The rotor arms of a flying car are tubes, 75 in outside diameter, held at the roof between two flat plates 100 apart. Two equal halves, one above and one below the arm, must grip it.

- The arm's axis lies midway between the plates.
- Datum: the socket's middle, y outward along the arm. The plates have M8 bolts at y ±105, 50 to each side of the axis, and one on the axis at y -105 that also passes through the arm.
- Bolts are drawn to 26 kN, the one on the axis to 12 kN.
- Full thrust is 2,150 N upward, 1,402 outboard of the outer bolts.
- The arm is pushed in from outside while the bolts are slack, and must be exchangeable.
- 40 a year.

Full thrust bends the arm with 2,150 x 1.402 = 3.0 kNm. Over 210 mm between bolt rows that is 14.3 kN at the inner row and 16.5 kN at the outer, where two bolts clamp with 52 kN. So the arm needs support only at the rows: two saddles, each 30 long.

Between them I mill a window and leave two webs of 8 mm, which join the saddles and pass the arm's moment into the plates as push and pull.

Each half is 240 x 124 x 49.5. A pair therefore leaves a 1 mm split, so the bolts squeeze the tube before the halves meet. The saddles are bored to 75.2 for a slack entry. Their outward mouths open at 30 degrees over 2.5 mm, so the entering arm lifts the upper half.

6061-T6 from the block suits 40 a year; a casting would need a pattern and still be bored. Bolt holes are 8.2.

CAD program (build123d, mm):

```python
"""Socket half. Two saddles, and two webs that turn the arm's moment into push and pull in the carrier's plates. y along the arm, x away from the split; x = 0 is the middle of this half's thickness, and the arm's axis, with the socket's middle, lies at x -25.25"""

import math
from build123d import *

ARM_D = 75
CLAMP_W = 124
CLAMP_GAP = 1
CLAMP_BOLT = 50
CLAMP_PITCH = 210
SADDLE_T = 30
SOCKET_WEB = 8
FITTED_HOLE = 8.2
SADDLE_PLAY = 0.2
SADDLE_LEAD_IN = 2.5
SADDLE_LEAD_ANGLE = 30
CARRIER_H = 100
Y = Vector(0, 1, 0)


def facing(origin, way, x_dir=None):
    """A place whose z points that way."""
    return Location(Plane(origin, x_dir=x_dir, z_dir=way))


def outline(corners):
    """A face through corners (u, v) or (u, v, radius)."""
    radii = [c[2] if len(c) > 2 else 0 for c in corners]
    points, edges, ends = [Vector(c[0], c[1]) for c in corners], [], []
    for a, p, b, r in zip(points[-1:] + points, points, points[1:] + points[:1], radii):
        u, v = (a - p).normalized(), (b - p).normalized()
        half = math.radians(u.get_angle(v)) / 2
        ends.append((p + u * (r / math.tan(half)), p + (u + v).normalized() * (r / math.sin(half) - r), p + v * (r / math.tan(half))))
    for (a, middle, b), following, r in zip(ends, ends[1:] + ends[:1], radii):
        if r:
            edges.append(Edge.make_three_point_arc(a, middle, b))
        if (following[0] - b).length > 1e-6:
            edges.append(Edge.make_line(b, following[0]))
    face = Face(Wire(edges))
    return face if face.normal_at().Z > 0 else -face


DOWN = (Align.CENTER, Align.CENTER, Align.MAX)
both = lambda *values: [s * v for v in values for s in (-1, 1)]


def mirrored(half):
    return half + [(x, -y, *r) for x, y, *r in half[::-1]]


SOCKET_H, SOCKET_L = (CARRIER_H - CLAMP_GAP) / 2, CLAMP_PITCH + SADDLE_T
SOCKET_AXIS = (SOCKET_H - CARRIER_H) / 2  # the arm's axis, in a socket half
SADDLE_R, SADDLE_AXIS, SADDLE_MOUTHS = (ARM_D + SADDLE_PLAY) / 2, SOCKET_AXIS - SADDLE_PLAY / 2, (SADDLE_T - SOCKET_L / 2, SOCKET_L / 2)
SOCKET_HOLES = [*((y, z) for y in both(CLAMP_PITCH / 2) for z in both(CLAMP_BOLT)), (-CLAMP_PITCH / 2, 0)]  # the last is for the cross bolt


def socket_outline():
    return outline(mirrored([(y, CLAMP_W / 2, 4) for y in both(SOCKET_L / 2)]))


def socket_window():
    return outline(mirrored([(y, CLAMP_W / 2 - SOCKET_WEB, 10) for y in both(SOCKET_L / 2 - SADDLE_T)]))


with BuildPart() as part:
    with BuildSketch(Plane.YZ):
        add(socket_outline())
        add(socket_window(), mode=Mode.SUBTRACT)
        with Locations(*SOCKET_HOLES):
            Circle(FITTED_HOLE / 2, mode=Mode.SUBTRACT)
    extrude(amount=SOCKET_H / 2, both=True)
    with Locations(facing((SADDLE_AXIS, 0, 0), Y)):
        Hole(SADDLE_R, SOCKET_L)
        with Locations(*((0, 0, y) for y in SADDLE_MOUTHS)):  # the arm lifts the upper half as it enters
            Cone(SADDLE_R, SADDLE_R + SADDLE_LEAD_IN * math.tan(math.radians(SADDLE_LEAD_ANGLE)), SADDLE_LEAD_IN, align=DOWN, mode=Mode.SUBTRACT)

result = part.part
```
